Rain and grit enter a lantern through the pocket for its folded crank knob, and this part must shut that pocket off from the electronics inside. Measured with x across, y up and z rearward from the body's seam, the pocket is an ABS sleeve open at z 16.5, where it measures 16.8 × 23.2 mm outside about x 0, y 40.3, with 5.6 mm corners; it widens 1° a side towards the back wall, whose inner face lies at z 35.7 to 36.2. Two spring tongues in its sides at y 43, each about 4 mm wide, stand 8.5 mm from the centre and must bend out 0.45 mm; a channel 16 mm wide joins the sleeve from y 43.5 upward, its underside at z 28.5, and a circuit board's back lies at z 12.1. It goes in by hand from the seam side; 100,000 are needed a year.

A cup pushed over the sleeve closes slits and open end together. It is moulded in ABS, so that one adhesive suits both sides of the joint, and it carries no load, so 1.2 mm walls are enough.

The inside follows the sleeve with a 0.1 mm glue line and the same 1° draft, which lets it slide on and leave its mould. Its floor ends at z 15.3, 3.2 mm clear of the board.

At y 43 the cup widens into a chamber on each side, about 6 mm across at its floor. The chamber wall stands about 10 mm from the centre, so a tongue bent out by 0.45 mm still has about 1 mm to spare. Adhesive must stay out of these chambers.

The rim is cut to the curve of the back wall, 0.1 mm short of it, and notched round the arm's channel. That gives one unbroken line to bond.

The model, in FreeCAD:

```python
"""Catch cover. A cup over the knob's pocket, bonded all round its rim: it shuts the catches' slits off from the inside"""

import math

import FreeCAD as App
import Part
from FreeCAD import Vector

WALL = 2.3
CROWN = 1.2
BODY = [(6, 35.5, 15, 3.3), (27, 38, 14.5, 3), (48, 38.5, 14, 2.6), (69, 37.5, 14, 1.9),
        (90, 35, 13.5, 1.3), (111, 30.8, 12, 0.9)]  # height, half width, corner, its bulge
HUB_Y = 84
WELL_FLOOR = 30.5
POCKET_FLOOR = 16.5
HINGE_Y = 5
ARM_L = 45.5
ARM_W = 10
KNOB_Y = HUB_Y + HINGE_Y - ARM_L
CATCH_W = 3.8
CATCH_Y = KNOB_Y - 0.5
CATCH_ROOM, COVER_WALL, BOND = 10.4, 1.2, 0.1  # the cover round the catches: half its width inside, its wall, its glue line


def rectangle(w, h, y, z, r=0):
    """Wire of a rectangle centred on (0, y, z), its corners rounded by r."""
    if not r:
        corners = [(w / 2, h / 2), (-w / 2, h / 2), (-w / 2, -h / 2), (w / 2, -h / 2), (w / 2, h / 2)]
        return Part.makePolygon([Vector(px, y + py, z) for px, py in corners])
    arcs = [
        Part.makeCircle(r, Vector(sx * (w / 2 - r), y + sy * (h / 2 - r), z), Vector(0, 0, 1), start, start + 90)
        for sx, sy, start in [(1, 1, 0), (-1, 1, 90), (-1, -1, 180), (1, -1, 270)]
    ]
    edges = []
    for arc, following in zip(arcs, arcs[1:] + arcs[:1]):
        edges += [arc, Part.makeLine(arc.Vertexes[-1].Point, following.Vertexes[0].Point)]
    return Part.Wire(edges)


def pad(w, h, z0, z1, y=0, draft=0, r=0):
    """Rectangular pad or pocket, w by h at z0 and drafted toward z1."""
    inset = abs(z1 - z0) * math.tan(math.radians(draft))
    start = rectangle(w, h, y, z0, r)
    end = rectangle(w - 2 * inset, h - 2 * inset, y, z1, r - inset if r else 0)
    return Part.makeLoft([start, end], True, True)


def outline(y, half, corner, bulge, inset, reach):
    """The body's section at y: crowned faces and bulged corners; one half, run on by reach past the seam."""
    h, k = half - inset, corner - 0.6 * inset
    a, b, m = h - CROWN, h - k, h - (k + CROWN) / 2 + 0.7 * bulge * k / corner
    x = h + CROWN * reach / b

    def at(px, pz):
        return Vector(px, y, pz)

    return Part.Wire([
        Part.LineSegment(at(x, -reach), at(a, b)).toShape(),
        Part.Arc(at(a, b), at(m, m), at(b, a)).toShape(),
        Part.Arc(at(b, a), at(0, h), at(-b, a)).toShape(),
        Part.Arc(at(-b, a), at(-m, m), at(-a, b)).toShape(),
        Part.LineSegment(at(-a, b), at(-x, -reach)).toShape(),
        Part.LineSegment(at(-x, -reach), at(x, -reach)).toShape(),
    ])


def hull(inset):
    """Half of the barrel-shaped body, inset from its skin."""
    return Part.makeLoft([outline(*row, inset, reach=15) for row in BODY], True, False, False, 8)


def arm_channel(grow):
    return pad(ARM_W + 2 + 2 * grow, HUB_Y - KNOB_Y, 40, WELL_FLOOR - grow, (HUB_Y + KNOB_Y) / 2, 1)


def knob_pocket(grow, floor=POCKET_FLOOR):
    return pad(13.6 + 2 * grow, 20 + 2 * grow, 40, floor, KNOB_Y - 3.2, 1, 4 + grow)


def catch_room(grow=0):
    """Room for the pocket's sleeve, and a chamber behind each tongue that drains through the lower slit; grown, the cover's outside"""
    chamber = pad(2 * (CATCH_ROOM + grow), CATCH_W + 3 + 2 * grow, 40, POCKET_FLOOR - grow, CATCH_Y, 1, 0.8 + grow)
    return knob_pocket(2 + BOND + grow, POCKET_FLOOR - grow).fuse(chamber).removeSplitter()


result = (
    catch_room(COVER_WALL)
    .cut(catch_room())
    .cut(arm_channel(2 + BOND))
    .common(hull(WALL + BOND))
    .removeSplitter()
)
Part.show(result)
```
